A mobile welding table stands on four legs, each held by one M12 bolt to the bottom wall of a steel box tube. We need the piece that lies inside the tube under the bolt's head and keeps the 4 mm wall from dishing. Taking the bolt's axis as datum, the tube's open end is 36 mm away; inside, the tube is 72 mm wide with 4 mm corner radii. The bolt is 30 mm long and must fill a 12 mm thick tapped plate directly under the wall. When the cell is shoved sideways the bolt pulls with about 7 kN. The tube is closed afterwards and can't be reached again except by a key from above; 160 pieces a year.

The pull has to get from a small bolt head to the tube's side walls without bending the 4 mm floor. A square plate of 63 mm does that: the flat floor between the corner radii is 72 - 8 = 64 mm, so it lies flat with 0.5 mm to spare each side.

It is 12 mm thick. Taken as a beam across 63 mm, 7 kN gives 110 N m on a net width of 49.5 mm, about 93 MPa, well under S235's 235 MPa. The bolt allows up to 30 - 4 - 12 = 14 mm, so the plate below still gets its full thread.

The 13.5 mm hole clears the M12 bolt, and the edge is 31.5 mm from its axis, inside the 36 mm to the tube's end. The pad is laser-cut from mild steel and welded in through the open end, since nobody can hold it later. It is coated with the frame.

The part in CadQuery (millimetres):

```python
"""Leg pad."""

import cadquery as cq

CLEAR = {3: 3.4, 4: 4.5, 5: 5.5, 6: 6.6, 8: 9, 10: 11, 12: 13.5, 16: 18}

TUBE_W = 80
TUBE_R = 8
LEG_PLATE_T = 12


def make_leg_pad():
    """It spreads the leg's bolt over the tube's wall"""
    side = TUBE_W - 2 * TUBE_R - 1
    return (
        cq.Workplane("XY")
        .box(side, side, LEG_PLATE_T, centered=(True, True, False))
        .edges("|Z")
        .fillet(4)
        .faces(">Z")
        .workplane(origin=(0, 0, LEG_PLATE_T))
        .hole(CLEAR[12])
    )


result = make_leg_pad()
```
